A toy drone holds its height by air pressure, and light or a gust on the sensor's port upsets the reading. This piece shields the port.
- Sensor: 1 mm high, on a flat circuit board.
- Above it, a round well of 4.9 mm diameter in the cover, widening to 5.0 mm at its mouth, with a stop 4.0 mm over the board.
- The port must stay open to slow changes of pressure.
- It is dropped into the upturned cover by hand, and must stay put in flight and stay clean at the port.
- Indoor and fair-weather use.
- Make 200,000 a year.

The port has to breathe and yet be shaded, so the material is open-cell foam. I leave out adhesive, which could close the cells or creep onto the port; the well holds the piece instead.

A plain disc can be die cut from strip. At 4.6 mm diameter it drops into the well with nearly 0.2 mm a side. There are 3.0 mm between the sensor's top and the stop. A thickness of 4 mm is therefore squeezed by a quarter over the sensor, which keeps the disc pressed on it, while beside the sensor it just fills the space down to the board.

CAD program (build123d, mm):

```python
"""Barometer foam. Open cells and no adhesive: it shades the sensor's port and leaves it open."""

from build123d import *

FOAM_D, FOAM_T = 4.6, 4  # the 1 mm high sensor squeezes it by a quarter
LOW = (Align.CENTER, Align.CENTER, Align.MIN)

with BuildPart() as pad:
    Cylinder(FOAM_D / 2, FOAM_T, align=LOW)

result = pad.part
```
